- A hollow fixing at the open hand end of a soft robot arm. A hand added later is fastened to it, and a lead can pass through it.
- Datum: the skin's inner face, at the middle of the hole.
- Skin: silicone, 1 mm thick, with a 6.4 mm hole. At one of the two fixings in each arm its ends lap, and the hole goes through both layers, 2 mm in all. It may rise to a shallow peak round the hole. The fixing goes in from inside and must stay put with nothing screwed on.
- Outside, it takes a nut with a right-hand thread, 7 mm across, pitch 1.75 mm, up to 4 mm high.
- A socket pushed over the outer end must not turn on it; its key is 1.3 mm wide and 1.3 mm deep.
- Lead: up to 3 mm across.
- Load: 16 N sideways at the outer end, when a visitor resists the hand.
- Four a year, two in each arm.

With four needed a year, a coarse thread is easiest to print. I use resin, built standing on the foot so that the thread needs no support.

The foot is 11 mm across, well over the 6.4 mm hole. Its shoulder falls away by 0.7 mm toward the rim, which lets the skin peak over it. The neck is 6.7 mm, so the stretched silicone grips it without a nut.

Above it come 9 mm of thread and a plain tip, 5.5 mm across and 3 mm long, which guides a nut or socket on. A notch 1.5 mm wide and deep takes the key.

The 3.3 mm bore clears the lead. It leaves a wall of about 1.1 mm at the thread's root. There, 16 N at 12.5 mm gives 200 N·mm / 15 mm³ = 13 N/mm², which a rigid printing resin stands.

The model, in build123d:

```python
"""Port."""

import functools
import math
from build123d import *

PORT_D, PORT_ROOT, PORT_PITCH, PORT_BORE = 7, 5.5, 1.75, 3.3
PORT_NECK_D, PORT_NECK, PORT_THREAD, PORT_TIP = 6.7, 0.5, 9, 3
PORT_KEY = 1.5
FOOT_D, FOOT_T, FOOT_FALL = 11, 1.8, 0.35  # the foot's shoulder falls off by so much a millimetre, so that the skin can peak over it
LEAD_IN = 0.3


def helix_turns(radii, widths, start, turns):
    """Turns of the ports' right-hand thread: a trapezium between two radii, with its width at each."""
    with BuildSketch(Plane.XZ) as section:
        Polygon((radii[0], -widths[0] / 2), (radii[1], -widths[1] / 2), (radii[1], widths[1] / 2), (radii[0], widths[0] / 2), align=None)
    turn = Solid.sweep(section.sketch_local.face().moved(Plane.XZ.location), Wire([Edge.make_helix(PORT_PITCH, PORT_PITCH, radii[0])]), is_frenet=True)
    return [Pos(0, 0, start + k * PORT_PITCH) * turn for k in range(turns)]


@functools.cache
def port_stud(thread, tip, notch):
    """A port above its foot: neck, thread, and a plain tip, which may have a key notch."""
    shoulder = PORT_NECK + thread
    with BuildPart() as stud:
        with BuildSketch(Plane.XZ):
            Polygon((0, 0), (PORT_NECK_D / 2, 0), (PORT_NECK_D / 2, PORT_NECK), (PORT_D / 2, PORT_NECK + LEAD_IN), (PORT_D / 2, shoulder - 2 * LEAD_IN),
                    (PORT_ROOT / 2, shoulder), (PORT_ROOT / 2, shoulder + tip), (0, shoulder + tip), align=None)
        revolve(axis=Axis.Z)
        for groove in helix_turns((PORT_ROOT / 2 + 0.05, PORT_D / 2 + 0.05), (0.25 * PORT_PITCH, 0.85 * PORT_PITCH), PORT_NECK - PORT_PITCH / 2, math.ceil(thread / PORT_PITCH) + 1):
            add(groove, mode=Mode.SUBTRACT)
        if notch:
            with Locations((0, 0, shoulder + tip - notch)):
                Box(PORT_KEY, PORT_D, notch, align=(Align.CENTER, Align.MIN, Align.MIN), mode=Mode.SUBTRACT)
    return stud.part


@functools.cache
def make_port(thread=PORT_THREAD, tip=PORT_TIP, notch=PORT_KEY):
    stud = port_stud(thread, tip, notch)
    with BuildPart() as port:
        with BuildSketch(Plane.XZ):
            Polygon((0, 0), (0, -FOOT_T), (FOOT_D / 2, -FOOT_T), (FOOT_D / 2, -FOOT_FALL * (FOOT_D - PORT_D) / 2), (PORT_D / 2, 0), align=None)
        revolve(axis=Axis.Z)
        add(stud)
        with Locations((0, 0, PORT_NECK + thread + tip)):
            CounterSinkHole(PORT_BORE / 2, PORT_BORE / 2 + LEAD_IN, counter_sink_angle=90)
    return port.part


result = make_port()
```
